On top of a robot's hollow lamp mast sits a mist head. This part joins them and holds the upper ends of the guards round the lamps. Datum: mast axis at the mast's end face; azimuths from the front.
- Mast: three M6 threads at radius 67, azimuths 0°, 120° and 240°.
- Head: its plastic floor lies flat on top and must not meet any screw head. Three M5 studs come down through it at radius 90, same azimuths, and reach 6 mm below the floor.
- Guards: three curved sheets, inside radius 97, each with two M3 screws pointing at the axis, 3.5 mm above the mast's end. Azimuths 20°, 100°, 140°, 220°, 260° and 340°.
- Cables rise through the middle to a 24 mm hole, 24 mm off the axis.
- Load: 6 kg, and a hand's 50 N sideways 200 mm up.
- 400 a year.

The guards' screws enter from the side, and that sets the thickness: an M3 thread in the edge needs metal above and below it. Aluminium plate of 8 mm gives that, and also a full M5 thread for the studs.

The outside radius is 97 mm, so the guards lie directly on the edge. The M5 holes at radius 90 still keep 4.5 mm to it. The M6 screws to the mast are countersunk, which leaves the top flat for the head's floor.

The sideways push makes 10 N·m. On three studs at radius 90 that puts at most 74 N on one (10 / 0.135), little for M5 with 6 mm of thread in aluminium.

A 100 mm bore passes the cables wherever the head's hole lies and saves weight at the top of the lift. The outline is laser cut, then tapped and countersunk.

CAD program (build123d, mm):

```python
"""Head plate."""

import math
from build123d import *

BAYS = (60, 180, 300)
HEAD_LOW = 1160
HEAD_POST_R = 90
HEAD_PLATE_T, HEAD_BORE = 8, 100
MAST_PORT_R = 67
GUARD_R = 97
GUARD_HOLD = 40
GUARD_THREAD = 8
NOSES = (0, 120, 240)
UP = (0, 0, 1)
FRONT = (0, 1, 0)
RIGHT = (1, 0, 0)
LEFT = (-1, 0, 0)
BASED = (Align.CENTER, Align.CENTER, Align.MIN)
CLEAR = {3: 3.4, 4: 4.5, 5: 5.5, 6: 6.6, 8: 9}  # ISO 273, medium
PITCH = {3: 0.5, 4: 0.7, 5: 0.8, 6: 1, 8: 1.25, 10: 1.5}
CORE = {3: 2.5, 4: 3.3, 5: 4.2, 6: 5, 8: 6.8, 10: 8.5}  # tap drills
SUNK = 2.24  # ISO 10642 head, in diameters


def sin(angle):
    return math.sin(math.radians(angle))


def cos(angle):
    return math.cos(math.radians(angle))


def around(azimuth):
    """The frame whose +y points outward at that azimuth."""
    return Rot(0, 0, -azimuth)


def spot(azimuth, radius, across=0):
    return (radius * sin(azimuth) + across * cos(azimuth), radius * cos(azimuth) - across * sin(azimuth))


def seat(x, y, z, way=UP):
    """A place whose z points that way."""
    return Location(Plane((x, y, z), FRONT if way in (RIGHT, LEFT) else RIGHT, way))


def seats(spots, z, way=UP):
    return [seat(x, y, z, way) for x, y in spots]


def outline(*corners):
    """A face from its corners (x, y), or (x, y, radius) where they are round."""
    with BuildSketch() as sketch:
        with BuildLine():
            Polyline(*[corner[:2] for corner in corners], close=True)
        make_face()
        for x, y, radius in (corner for corner in corners if len(corner) > 2):
            fillet(sketch.vertices().sort_by_distance((x, y, 0))[0], radius)
    return sketch.sketch


def revolved(*corners, arc=360):
    """A solid about z from its half section (r, z); a part of a turn is centred on +y."""
    with BuildPart() as solid:
        with BuildSketch(Plane.XZ.rotated((0, 0, 90 - arc / 2 if arc < 360 else 0))):
            add(outline(*corners))
        revolve(axis=Axis.Z, revolution_arc=arc)
    return solid.part


def holes(diameter, places, depth=None):
    """Holes in the part being built: through along z at spots (x, y), or that far each way from places."""
    with Locations(*places):
        Hole(diameter / 2, depth)


def blind_threads(size, places, depth):
    """Tapped holes, drilled at least three pitches deeper, in whole millimetres, with the drill's point."""
    drilled, core = depth + math.ceil(3 * PITCH[size]), CORE[size] / 2
    hole = revolved((0, 0), (0, -drilled - 0.6 * core), (core, -drilled), (core, -depth), (size / 2, -depth), (size / 2, 0))
    add([place * hole for place in places], mode=Mode.SUBTRACT)


def countersinks(size, places, depth):
    with Locations(*places):
        CounterSinkHole(CLEAR[size] / 2, SUNK * size / 2, depth, 90)


def radial(azimuth, radius, z, across=0):
    """A place whose z points outward."""
    return around(azimuth) * seat(across, radius, z, FRONT)


MAST_PORTS = [spot(a, MAST_PORT_R) for a in NOSES]
HEAD_POSTS = [spot(a, HEAD_POST_R) for a in NOSES]
GUARD_AZIMUTHS = [a + hand * GUARD_HOLD for a in BAYS for hand in (1, -1)]
GUARD_SCREW_Z = HEAD_LOW - HEAD_PLATE_T / 2 - 0.5
GUARD_THREADS = [radial(a, GUARD_R, GUARD_SCREW_Z - HEAD_LOW + HEAD_PLATE_T) for a in GUARD_AZIMUTHS]

with BuildPart() as plate:
    Cylinder(GUARD_R, HEAD_PLATE_T, align=BASED)
    holes(HEAD_BORE, [(0, 0)])
    holes(5, HEAD_POSTS)
    countersinks(6, seats(MAST_PORTS, HEAD_PLATE_T), 2 * HEAD_PLATE_T)
    blind_threads(3, GUARD_THREADS, GUARD_THREAD)

result = plate.part
```
